A hood on the flat side of a servo motor covers the joint between the motor's wires and its power lead, and holds the lead against pull, push and twist. Heights count from the hood's base, which rests on a gasket 46 mm long and 35 mm wide. Two M3 screws, 11.5 mm either side of the middle, pass through metal sleeves 4.5 mm across and 4.1 mm long; the gasket should end up 1.6 mm thick. Inside, a connector 7.4 × 12.6 mm and 20 mm long is bonded under the roof, with wires turning back beneath it. The lead, 7.5 mm thick, leaves at the front end, 7.4 mm up, through a grommet made for a 10 mm hole in a 1.5 mm wall. A hexagon crimped on its jacket, 12 mm across flats and 1 mm thick, lies just inside, against the grommet's 2 mm thick inner flange; its collar, 8.5 mm across, runs on 4 mm behind it. The room ends 22 mm up. Oil mist and warmth surround it; 4,000 a year.

The hood insulates live joints on a warm motor, so it is moulded in PBT-GF30 V0, which resists oil and flame. Walls are 1.5 mm, as the grommet asks, with 1° of draft at the ends. A slide forms the lead's hole.

It stands 16.1 mm high and narrows from 35 to 23 mm at the top, which still covers the 12.6 mm connector.

Notches 6.2 mm wide bring the screws down to seats 2.5 mm thick. Seat and squeezed gasket add up to the sleeves' 4.1 mm, so the screws clamp metal and the plastic can't creep loose.

Two angle ribs hang from the roof. One leg of each lies about 0.1 mm off a flat of the hexagon and stops a twist; the other stands behind it and stops a push. A pull is taken by the end wall through the grommet, since the hexagon is wider than the 10 mm hole.

CAD program (CadQuery, mm):

```python
"""Power exit cap."""

import math
import cadquery as cq

CAP_WALL, CAP_SEAT, CAP_NOTCH, CAP_DRAFT = 1.5, 2.5, 6.2, 1
LIMITER_HOLE = 4.7
POWER_CAP = dict(length=46, base=35, top=23, high=16.1, screw=11.5, hole=10, up=7.4, bore=7, flange=14, lip=2, lead=7.5, hexagon=12, rib=1.2)
FERRULE_T = 0.5
HEXAGON_T = 1
TRAP_T, TRAP_PLAY, TRAP_DRAFT = 1.2, 0.2, 0.5


def tan(degrees):
    return math.tan(math.radians(degrees))


def cap_form(cap, wall=0):
    """An exit cap's hood with two screw notches; with a wall, the room inside it."""
    high, lean = cap["high"] - wall, (cap["base"] - cap["top"]) / 2 / (cap["high"] - CAP_SEAT)
    base, knee = cap["base"] - 2 * wall, CAP_SEAT - wall * (math.hypot(1, lean) - 1) / lean
    top = base / 2 - (high - knee) * lean
    profile = (
        cq.Workplane("YZ")
        .polyline([(base / 2, 0), (base / 2, knee), (top, high), (-top, high), (-base / 2, knee), (-base / 2, 0)])
        .close()
        .extrude(cap["length"], both=True)
    )
    form = (
        cq.Workplane("XY")
        .rect(cap["length"] - 2 * wall, base)
        .extrude(high, taper=CAP_DRAFT)
        .intersect(profile)
        .edges()
        .filter(lambda e: e.Center().z > CAP_SEAT + 1)
        .fillet(2 - wall)
    )
    floor = 0 if wall else CAP_SEAT
    notch = CAP_NOTCH + 2 * wall + 2 * (cap["high"] - CAP_SEAT) * tan(CAP_DRAFT)
    notches = (
        cq.Workplane("YX", origin=(0, 0, cap["high"]))
        .pushPoints([(cap["screw"] + 5, 0), (-cap["screw"] - 5, 0)])
        .slot2D(10 + notch, notch)
        .extrude(cap["high"] - floor, taper=CAP_DRAFT)
    )
    return form.cut(notches)


def cap_room(cap):
    """Two angle ribs hang from the roof: they hold the flats of the lead's clamp against a twist, and stand behind it against a push"""
    front = cap["up"] * tan(CAP_DRAFT) - cap["length"] / 2 + CAP_WALL + cap["lip"] + TRAP_PLAY
    roof, tip = cap["high"] - CAP_WALL, cap["up"] - cap["hexagon"] / 3
    # the plane looks down: its first axis is Y, its second is X
    rib = (
        cq.Workplane("YX", origin=(0, 0, roof))
        .moveTo(cap["hexagon"] / 2 + TRAP_PLAY / 4, front)
        .rect(TRAP_T, HEXAGON_T + cap["rib"], centered=False)
        .extrude(roof - tip, taper=TRAP_DRAFT)
        .moveTo(cap["lead"] / 2 + FERRULE_T + TRAP_PLAY, front + HEXAGON_T)
        .rect(cap["base"] / 2, cap["rib"], centered=False)
        .extrude(roof - tip, taper=TRAP_DRAFT)
    )
    return cap_form(cap, CAP_WALL).cut(rib).cut(rib.mirror("XZ"))


cap = POWER_CAP

screw_holes = (
    cq.Workplane("XY")
    .pushPoints([(0, cap["screw"]), (0, -cap["screw"])])
    .circle(LIMITER_HOLE / 2)
    .extrude(CAP_SEAT)
)
lead_hole = (
    cq.Workplane("YZ", origin=(-cap["length"] / 2, 0, cap["up"]))
    .circle(cap["hole"] / 2)
    .extrude(CAP_WALL + 0.5)
)

result = cap_form(cap).cut(cap_room(cap)).cut(screw_holes).cut(lead_hole)
```
